- A hard striking point in the end of an aluminium table that runs against stops, one blow in every second stroke.
- Opposite it stands either the 3 mm rod of a shock absorber, with a flat end 2.4 mm across, or the tip of an M6 bolt. The same piece must serve both.
- Load: 908 N from the rod, or 393 N held against the bolt, 2.5 million times.
- The striking face must be flush with the table's end face, which is the datum.
- Behind that face there is solid 6061-T6 for 4.5 mm round the axis to a depth of 5 mm, and for 3 mm round it to a depth of 10 mm.
- Needed: 6,000 a year.

The rod's small end presses with 908 / 4.5 = 200 MPa, about three quarters of the yield of 6061-T6, and it does so millions of times. Bare aluminium would wear there, and the end position would shift. The insert is C45, hardened to about 50 HRC.

Its head spreads the blow. It is 7 mm across and 2.5 mm thick, and bears on a ring of about 23 mm² round the hole: 908 / 23 = 39 MPa on the aluminium. It sits in a sink of the same depth, so its face ends flush.

The load only pushes inwards, so a press fit is enough to keep it. The shank is 4 mm across and 5 mm long, with 0.03 mm of interference. A neck of 3.5 mm under the head gives the grinding wheel room to run out, so the head can seat flat.

It is turned from bar, hardened, then ground on shank and face.

CAD program (CadQuery, mm):

```python
"""Stopper. z = 0 is the underside of its head."""

import cadquery as cq

EDGE = 0.4  # chamfer round the striking face and the shank's tip
PRESS = 0.03  # a pressed shank is this much over its hole
STOPPER_HEAD = (7, 2.5)
STOPPER_SHANK = (4, 5)
STOPPER_NECK = (3.5, 0.9)

(head_d, head_t), (shank_d, shank_l), (neck_d, neck_l) = STOPPER_HEAD, STOPPER_SHANK, STOPPER_NECK
stopper = (
    cq.Workplane("XY")
    .circle(head_d / 2)
    .extrude(head_t)
    .union(cq.Workplane("XY").circle(neck_d / 2).extrude(-neck_l))
    .union(
        cq.Workplane("XY")
        .workplane(offset=-neck_l)
        .circle((shank_d + PRESS) / 2)
        .extrude(-(shank_l - neck_l))
    )
    .faces("<Z or >Z")
    .edges()
    .chamfer(EDGE)
)

result = stopper
```
